Each side door of a welding machine has a guard switch that must sit still opposite a magnet on the door, with a 3 mm gap; this part holds the switch, 240 a year. The switch is a threaded barrel, M18 x 1 and 36 mm long, clamped by two nuts 24 mm across flats. Its axis runs level, 43 mm above the slot of a horizontal 40 mm profile rail, which takes M5 slot nuts on the face toward the hood's inside. A careless hand may push on the barrel's end with 50 N.

The rail's face is upright and square to the switch's axis, so a flat plate is enough: laser-cut 5052 aluminium, 3.04 mm thick, with no bend.

The shape is a triangle with rounded corners. Two 5.5 mm holes, 56 mm apart, stand on the slot's line and keep the plate from turning. It narrows upward to the 18.2 mm hole for the barrel. At least 16.8 mm of plate lies round the axis, so the nuts, 13.9 mm to their corners, bear fully.

With 50 N at 43 mm from the screws, the plate bends by about 0.15 mm and sees some 20 MPa. That is small against the 3 mm gap.

The gap is set with the two nuts along the thread, and the place along the rail by sliding the slot nuts. The plate needs no slots of its own and fits either door.

The model, in CadQuery:

```python
"""Switch plate. The switch is its origin; its foot is screwed to the low side rail."""

import cadquery as cq

ANGLE_T = 3.04
CLEAR = {3: 3.4, 4: 4.5, 5: 5.5, 6: 6.6, 8: 9}
SIDES = (-1, 1)
DECK_Z = 648
PROFILE = 40
HOOD_H = 1000
LOW_Z = DECK_Z + PROFILE / 2
SASH_W = 40
SASH_GAP = 3
SASH_H = HOOD_H - 2 * PROFILE - 2 * SASH_GAP
SASH_Z = DECK_Z + HOOD_H / 2
SWITCH_Z = SASH_Z - (SASH_H - SASH_W) / 2
SWITCH_BASE = 56
SWITCH_EAR = 9
SWITCH_D = 18


def both_sides(*half):
    """The corners of a shape that is symmetric about x = 0, from those of its right half."""
    return (*half, *((-x, y) for x, y in reversed(half)))


foot = [(s * SWITCH_BASE / 2, LOW_Z - SWITCH_Z) for s in SIDES]
plate = (
    cq.Workplane("XY")
    .polyline(both_sides(foot[1], (SWITCH_D / 4, SWITCH_D / 2)))
    .close()
    .offset2D(SWITCH_EAR)
    .pushPoints([(0, 0)])
    .circle(SWITCH_D / 2 + 0.1)
    .pushPoints(foot)
    .circle(CLEAR[5] / 2)
    .extrude(ANGLE_T)
)

result = plate
```
